This housing holds lens and image sensor in line and tilts by hand on a racing quadcopter. Datum: the pivot axis, where it crosses the lens axis; z points forward, mm.

- Two 4 thick plates, inner faces 19.2 apart, clamp it with one M2 x 8 screw each on the pivot axis.
- Lens: M8 x 0.5, from z = 1.5 to 9.1. A lock ring 2 thick goes behind its head.
- Sensor board: 16 x 16 x 0.8, front face at z = -2.8. Two 1.4 thread-forming screws at (5.8, 5.8) and (-5.8, -5.8) reach z = 0.
- A 19 square lid closes the back at z = -4.8.
- A 4 thick rod crosses 11.9 above and 4.5 behind the pivot; tilt from level to 40 degrees must stay free.
- The 6 g head is held by friction and gets knocked.
- Two-part mould, no slides.
- 3,000 a year.

I mould a box in ABS, open at the back, with 1.2 mm walls and 1 degree of draft. The sensor board goes in from that end.

Side holes would need slides, and the lens thread a core that unscrews. So all three threads are cut in a jig after moulding.

The body is 19 mm square and tapers forward to a round neck 10.6 mm across, which leaves about 1.3 mm round the lens thread. The neck ends at z = 6.5, so the lock ring fits behind the lens head with 0.6 mm to spare for focus. With the camera level, the 19 mm body clears the cross rod by 0.4 mm.

Only two small ears touch the plates, at exactly 19.2 mm. They run straight back to the open end, so that the mould can draw. Bosses behind them give each M2 screw its 4 mm of thread. Wear of these plastic threads is to be tested. Two posts inside set the sensor's distance from the lens.

The part in FreeCAD (millimetres):

```python
"""Camera housing."""

import math

import FreeCAD as App
import Part
from FreeCAD import Vector

M2 = 2
BAY = 19.2  # takes a 19 x 19 micro camera
CAMERA, CAMERA_R, CAMERA_WALL, DRAFT = 19, 2, 1.2, 1
CAMERA_BACK, SHOULDER_Z, NECK_Z, NECK_TOP = -4.8, -0.5, 4.5, 6.5
NECK_D, CROWN, CROWN_R = 10.6, 11.6, 5
LENS_THREAD = 8
LENS_SEAT_Z = 2.6
EAR_D, EAR_IN, EAR_BLEND, SHOULDER_R = 4.2, 5.4, 1.2, 0.6
POST_XY, POST_D, POST_PILOT, POST_DEPTH = 5.8, 3.2, 1.1, 3.4
SENSOR_T = 0.8
SENSOR_Z = -3.6
POST_POINTS = [(POST_XY, POST_XY), (-POST_XY, -POST_XY)]
SLOPE = math.tan(math.radians(DRAFT))


def rounded_square(z, size, radius):
    c = size / 2 - radius
    centres = [(c, c), (-c, c), (-c, -c), (c, -c)]
    corners = [
        Part.makeCircle(radius, Vector(x, y, z), Vector(0, 0, 1), 90 * i, 90 * (i + 1))
        for i, (x, y) in enumerate(centres)
    ]
    edges = []
    for i, corner in enumerate(corners):
        following = corners[(i + 1) % 4]
        edges += [corner, Part.makeLine(corner.Vertexes[-1].Point, following.Vertexes[0].Point)]
    return Part.Wire(edges)


def tapered_square(*levels):
    """A loft through rounded squares (z, size, corner radius)."""
    return Part.makeLoft([rounded_square(*level) for level in levels], True, True)


def cross_cylinder(radius, length):
    """A cylinder along x, centred on the origin."""
    cylinder = Part.makeCylinder(radius, length, Vector(0, 0, -length / 2))
    return cylinder.rotated(Vector(0, 0, 0), Vector(0, 1, 0), 90)


def ear(x, length, radius, end_z):
    """A half round along x, widening from its diameter to end_z."""
    points = [
        Vector(x, -radius, 0),
        Vector(x, -radius - 0.1, end_z),
        Vector(x, radius + 0.1, end_z),
        Vector(x, radius, 0),
    ]
    arc = Part.Arc(points[3], Vector(x, 0, -math.copysign(radius, end_z)), points[0]).toShape()
    profile = Part.Face(Part.Wire(Part.makePolygon(points).Edges + [arc]))
    return profile.extrude(Vector(length, 0, 0))


def camera_room():
    inside, radius = CAMERA - 2 * CAMERA_WALL, CAMERA_R - CAMERA_WALL
    lean = 2 * (SHOULDER_Z - CAMERA_BACK) * SLOPE
    return tapered_square(
        (CAMERA_BACK, inside, radius),
        (SHOULDER_Z - CAMERA_WALL / 2, inside - lean, radius),
        (LENS_SEAT_Z, CROWN - 1.5 * CAMERA_WALL, CROWN_R - CAMERA_WALL),
    )


def camera_skin():
    """The shoulders taper from the square to the crown, and blend into the ears."""
    spread = (CAMERA - CROWN) * (NECK_Z - CAMERA_BACK) / (NECK_Z - SHOULDER_Z)
    shoulders = tapered_square((CAMERA_BACK, CROWN + spread, 0.2), (NECK_Z, CROWN, CROWN_R))
    skin = shoulders.fuse(cross_cylinder(EAR_D / 2 + 0.2, 2 * CAMERA))

    # where the ears leave the sloping shoulders
    roots = []
    for e in skin.Edges:
        c = e.CenterOfMass
        if CROWN / 2 < abs(c.x) < (CROWN + spread) / 2 and abs(c.y) < 2.5 and abs(c.z) < 2.5:
            roots.append(e)
    skin = skin.makeFillet(EAR_BLEND, roots)

    inset = (NECK_TOP - CAMERA_BACK) * SLOPE
    block = tapered_square(
        (CAMERA_BACK, CAMERA, CAMERA_R),
        (NECK_TOP, CAMERA - 2 * inset, CAMERA_R - inset),
    )
    skin = skin.common(block)

    # the rim where the shoulders and ears meet the sides of the block
    sides = block.Shells[0]
    rim = []
    for e in skin.Edges:
        middle = Part.Vertex(e.valueAt((e.FirstParameter + e.LastParameter) / 2))
        if e.BoundBox.ZMin > CAMERA_BACK + 1 and middle.distToShape(sides)[0] < 0.001:
            rim.append(e)
    skin = skin.makeFillet(SHOULDER_R, rim)

    neck_h = NECK_TOP - NECK_Z
    neck = Part.makeCone(NECK_D / 2, NECK_D / 2 - neck_h * SLOPE, neck_h, Vector(0, 0, NECK_Z))
    skin = skin.fuse(neck)
    # the ears' faces, which the side plates clamp
    return skin.fuse(ear(-BAY / 2, BAY, EAR_D / 2, CAMERA_BACK)).removeSplitter()


def camera_moulding():
    """The housing before its three threads are cut."""
    skin, room = camera_skin(), camera_room()
    post_z = SENSOR_Z + SENSOR_T
    post_h = NECK_Z - post_z

    bosses = [ear(x, CAMERA / 2 - EAR_IN, EAR_D / 2 - 0.2, NECK_Z) for x in (EAR_IN, -CAMERA / 2)]
    for x, y in POST_POINTS:
        bosses.append(Part.makeCone(POST_D / 2, POST_D / 2 + post_h * SLOPE, post_h, Vector(x, y, post_z)))
    for boss in bosses:
        room = room.cut(boss)
    housing = skin.cut(room)

    for x, y in POST_POINTS:
        housing = housing.cut(Part.makeCylinder(POST_PILOT / 2, POST_DEPTH, Vector(x, y, post_z)))
    lens_hole = Part.makeCone(
        LENS_THREAD / 2 - 0.5, LENS_THREAD / 2 - 0.6, NECK_TOP - LENS_SEAT_Z, Vector(0, 0, LENS_SEAT_Z)
    )
    return housing.cut(lens_hole)


housing = camera_moulding()
housing = housing.cut(Part.makeCylinder(LENS_THREAD / 2, NECK_TOP, Vector(0, 0, LENS_SEAT_Z)))
housing = housing.cut(cross_cylinder(M2 / 2, BAY))

result = housing.removeSplitter()
Part.show(result)
```
